- Fixed half of a drone arm's folding joint.
- Datum: arm axis; x outward from the aircraft's centre, z up.
- Sits between two frame plates 60 mm apart. In each, M5 screws at x 336 and 394, y ±17.5.
- The arm butts against it at x 464 and folds 130° about an upright pin at y 17.5.
- Pin: 10 mm diameter at the top, 8 mm down to z −12.5, then M5.
- The arm's 13 mm tongue, with linings and springs, makes a stack 18.1 mm high round the pin.
- A hand nut, M60 x 2, engages from x 425 to 437 and pulls the arm home. A 58 x 1.5 O-ring at x 417.5 keeps it from creeping.
- One 8 mm hose, two 5.5 mm leads and one 3 mm lead pass through, on the far side from the pin.
- Worst load: 265 N upward at x 970.
- Outdoors, chemical spray; 800 a year.

The thread, O-ring groove and nose share one axis, so the part is turned from 7075-T6 bar. Flats, ears, slot and cable way are then milled.

Only two collars, each 12 mm long, touch the plates. They are flatted to 60 mm high and 58 mm wide, and give the M5 screws about 10 mm of thread. Between and beyond them the body is a tube, 56.5 mm outside and 53 mm inside. At x 400 it carries 265 N x 0.57 m = 151 N m, or 38 MPa.

An 18.6 mm slot takes the hinge stack with 0.5 mm to spare. The butt face is bevelled beyond the pin, so the arm can turn and has a stop at 130°. A 40 x 26 mm oval passes hose and leads.

The lower ear ends flat at z −19. That leaves 4 mm of wall beside the middle of the M5 thread, but only 1.5 mm at its mouth. The upper ear has 1.3 mm beside the top of the 10 mm hole.

The 53 mm bore ends at x 441, which leaves 1.6 mm between its corner and the bevel that stops the arm. A bore to x 444 would leave only 0.3 mm there.

CAD program (OpenSCAD, mm):

```openscad
// Arm root.

$fn = 96;
eps = 0.01;

FRAME_H = 60;
FOLD_R = 464;
FOLD_OFFSET = 17.5;
FOLD_ANGLE = 130;
ROOT_FROM = 330;
ROOT_FACE = 413;
ROOT_D = 76;
ROOT_W = 58;
ROOT_WAIST = 56.5;
ROOT_BORE = 53;
ROOT_COLLARS = [[ROOT_FROM, 342], [388, 400]];
ROOT_BORE_END = 441;  // the bore ends short of the bevel, so that the arm's stop keeps a wall
ROOT_SCREWS = [for (x = [336, 394], y = [-17.5, 17.5]) [x, y]];
LOCK_D = 60;
LOCK_FROM = 424;
LOCK_TO = 438;
RELIEF_D = 57.2;
RELIEF_W = 4;
LOCK_RING_X = 417.5;
LOCK_RING_GROOVE = [58.3, 2];
NOSE_D = 57.4;
KNUCKLE_R = 10;
KNUCKLE_BLEND = 5;
EAR_TOP = 16;
EAR_BOTTOM = -19;  // the lower ear ends flat, so that its thread keeps a wall all round
CABLE_WAY = [40, 26];
CABLE_WAY_Y = -9.5;  // on the far side from the pin, so that the hose folds at a radius of 30
CABLE_WAY_CHAMFER = 1.5;
SLOT_H = 18.6;
SLOT_BACK = 15.5;
SLOT_FLOOR = 1;
SLOT_R = 3.5;
PIN_D = 8;
PIN_HEAD_D = 10;
PIN_SEAT = -12.5;
PIN_THREAD = 5;


// What is kept of the root's half of the hinge, seen along the pin. Each half is bevelled by half the fold.
module knuckle_half() {
    half = FOLD_ANGLE / 2;
    reach = 80;
    polygon([[0, -reach], [-reach * sin(half), -reach], [-reach * sin(half), reach * cos(half)], [0, 0]]);
}

// What is milled off the root's half of the hinge, seen along the pin.
module knuckle_waste(with_eye) {
    translate([FOLD_R, FOLD_OFFSET])
        difference() {
            translate([-5, -17]) square([70, 90], center = true);
            if (with_eye)
                offset(r = -KNUCKLE_BLEND) offset(delta = KNUCKLE_BLEND)
                    union() {
                        knuckle_half();
                        circle(KNUCKLE_R);
                    }
            else
                offset(r = KNUCKLE_BLEND) offset(delta = -KNUCKLE_BLEND)
                    difference() {
                        knuckle_half();
                        circle(KNUCKLE_R + 0.3);
                    }
        }
}

// The way for hose and leads through the root's half of the hinge, chamfered at the butt face.
module cable_way(depth) {
    r = CABLE_WAY[1] / 2;
    spread = CABLE_WAY[0] / 2 - r;
    wider = CABLE_WAY_CHAMFER + 0.4;
    translate([FOLD_R, CABLE_WAY_Y, 0]) rotate([0, -90, 0]) {
        hull()
            for (x = [-spread, spread])
                translate([x, 0, -0.4]) cylinder(h = wider, r1 = r + wider, r2 = r);
        hull()
            for (x = [-spread, spread])
                translate([x, 0, 0]) cylinder(h = depth, r = r);
    }
}

// The turned blank: radius, and place along the arm.
module root_blank() {
    a = ROOT_COLLARS[0][0];
    b = ROOT_COLLARS[0][1];
    c = ROOT_COLLARS[1][0];
    d = ROOT_COLLARS[1][1];
    big = ROOT_D / 2;
    waist = ROOT_WAIST / 2;
    nose = NOSE_D / 2;
    crest = LOCK_D / 2;
    relief = RELIEF_D / 2;
    floor_r = LOCK_RING_GROOVE[0] / 2;
    near = LOCK_RING_X - LOCK_RING_GROOVE[1] / 2;
    far = LOCK_RING_X + LOCK_RING_GROOVE[1] / 2;
    end = FOLD_R + KNUCKLE_R + 0.5;
    rotate([0, 90, 0]) rotate_extrude($fn = 192)
        polygon([
            [0, end], [nose, end], [nose, LOCK_TO], [crest, LOCK_TO - crest + nose],
            [crest, LOCK_FROM], [relief, LOCK_FROM], [relief, LOCK_FROM - RELIEF_W], [crest, LOCK_FROM - RELIEF_W],
            [crest, far], [floor_r, far], [floor_r, near], [crest, near],
            [crest, ROOT_FACE], [waist, ROOT_FACE],
            [waist, d], [big, d], [big, c], [waist, c],
            [waist, b], [big, b], [big, a],
            [ROOT_BORE / 2, ROOT_FROM], [ROOT_BORE / 2, ROOT_BORE_END], [0, ROOT_BORE_END]
        ]);
}


difference() {
    root_blank();

    // flats on the collars
    for (collar = ROOT_COLLARS)
        for (p = [[0, FRAME_H], [0, -FRAME_H], [ROOT_W / 2 + FRAME_H / 2, 0], [-ROOT_W / 2 - FRAME_H / 2, 0]])
            translate([(collar[0] + collar[1]) / 2, p[0], p[1]])
                cube([collar[1] - collar[0] + 2 * eps, FRAME_H, FRAME_H], center = true);

    // hinge
    linear_extrude(2 * FRAME_H, center = true) knuckle_waste(true);
    for (z = [EAR_TOP, EAR_BOTTOM - FRAME_H])
        translate([0, 0, z]) linear_extrude(FRAME_H) knuckle_waste(false);

    // screws
    for (up = [0, 1], p = ROOT_SCREWS)
        mirror([0, 0, up])
            translate([p[0], p[1], FRAME_H / 2 - 19]) cylinder(h = 19 + eps, d = 5);

    // slot
    translate([FOLD_R, SLOT_FLOOR + ROOT_W, 0]) rotate([90, 0, 0])
        linear_extrude(ROOT_W)
            offset(r = SLOT_R)
                square([2 * (SLOT_BACK - SLOT_R), SLOT_H - 2 * SLOT_R], center = true);

    cable_way(FOLD_R - ROOT_BORE_END + eps);

    // pin: head, shank and thread
    for (p = [[PIN_HEAD_D, 0], [PIN_D, PIN_SEAT], [PIN_THREAD, EAR_BOTTOM - eps]])
        translate([FOLD_R, FOLD_OFFSET, p[1]]) cylinder(h = EAR_TOP - p[1] + eps, d = p[0]);
}
```
